Inside a robot joint, the shaft's front ball bearing (17 × 26 × 5 mm) must be kept from moving toward the gear. It sits in a bearing plate, at the bottom of a dish of 48 mm bore. The gear's spigot enters the dish and ends in a flat ring face, 43.2 mm inside and 47.4 mm outside; the depth from that face to the bearing can be bored to suit. What goes between them passes 155 N of thrust from the bearing's outer ring to the spigot. A hub of 19.9 mm turns through its middle at 3,000 rpm, and an oval cam turns 0.7 mm beyond the spigot's face, in grease. Each arm has two such joints, which makes 3,000 pieces a year.

A plain flat washer does this, held by the spigot alone, so it needs no screws. It is laser cut from 301 spring steel sheet, which comes flat and hard and needs no machining on its faces.

The outside is 47.7 mm, 0.15 mm a side inside the dish. The 23 mm bore covers the outer 1.5 mm of the bearing's ring and clears the turning hub by 1.5 mm.

Thickness is the real choice, because the load comes in near 25 mm diameter and leaves at 43.2 mm. The washer is dished by 155 / 2π × 9.1 = 225 N mm per radian. At 1.21 mm the stress at the bore is 6 × 225 / (1.21² × 11.5 × ln(23.85 / 11.5)) = 110 MPa, low for this steel. The bore gives way by about 0.1 mm, and the cam moves along with the shaft, so the two stay clear. Thinner sheet gives way with the cube of the thickness, and the shaft would move with it.

CAD program (build123d, mm):

```python
"""Bearing cap 17. Takes the spring preload of the shaft's bearings and the cam's thrust from the front bearing's outer ring to the gear's spigot."""

import math
from build123d import *

class Sizes:
    """A set of named sizes."""

    def __init__(self, **sizes):
        self.__dict__.update(sizes)


def polar(radius, *angles):
    return [(radius * math.cos(math.radians(a)), radius * math.sin(math.radians(a))) for a in angles]


def around(diameter, count, first=0):
    return polar(diameter / 2, *(first + 360 * k / count for k in range(count)))


CENTRE = [(0, 0)]
FLANGE = 4
PLATE = 2.5
GEAR_Z = FLANGE + PLATE
LEDGE = 1.5
CAP = 1.21
CAP_ROOM = 0.3
BEARING_WIDTH = 5
BEARING_RISE = 9
END_TURNS = 3.5
SPRING_ROOM = 1.5
CAM_WIDTH = 5.5
GROOVE_WIDTH = 1.1
RING_GAP = 1.4
RING_LIP = 3.2
GEAR_SCREW_ANGLES, DOWEL_ANGLE = (78, 258), 30


def drive(**sizes):
    d = Sizes(**sizes)
    d.circle, d.pilot = d.outside - 6, d.flexspline + 5
    d.mouth = GEAR_Z - d.spigot
    d.out = d.mouth + d.gear_length
    d.dish, d.cam = d.mouth - CAP, d.mouth + 0.7
    d.front, d.groove = d.dish - BEARING_WIDTH, d.cam + CAM_WIDTH + 0.1
    d.tip = d.groove + GROOVE_WIDTH + 1.3
    d.stack_front = d.stator_z - END_TURNS
    d.stack_rear = d.stack_front - d.stack
    d.floor = d.stack_rear - END_TURNS - 0.5
    d.back = d.floor - BEARING_WIDTH - SPRING_ROOM
    d.post = d.brake + 8
    d.board = d.back - d.post
    d.rings = d.board + RING_GAP
    d.shaft_end, d.tube_end = d.rings + RING_LIP, d.rings - 0.6
    d.mounts = around(d.circle, d.screws, 0 if d.screws == 6 else 10)
    d.gear_screws = polar(d.circle / 2, *GEAR_SCREW_ANGLES)
    d.outputs, d.dowel = around(d.out_circle, 6), polar(d.out_circle / 2, DOWEL_ANGLE)
    return d


LARGE = drive(size=17, outside=80, body=67, gear_length=26.5, spigot=4.5, flexspline=43, hub=58, hub_length=14, hub_floor=3.5, roller=2.1, out_circle=51, out_screw=4,
              screws=8, cup=66, stator=60, stator_z=-3, air=35, stack=13, journal=17, brake=12, rated=31, peak=70)


def rod(diameter, z0, z1, spots=CENTRE, mode=Mode.ADD):
    with Locations(*[(x, y, (z0 + z1) / 2) for x, y in spots]):
        Cylinder(diameter / 2, abs(z1 - z0), mode=mode)


def make_ring(outside, bore, length):
    """Tubes, spacers and washers."""
    with BuildPart() as ring:
        rod(outside, 0, length)
        Hole(bore / 2)
    return ring.part


def bearing_cap_sizes(d):
    """Outside and bore."""
    return d.pilot - CAP_ROOM, d.journal + BEARING_RISE - 2 * LEDGE


d = LARGE

result = make_ring(*bearing_cap_sizes(d), CAP)
```
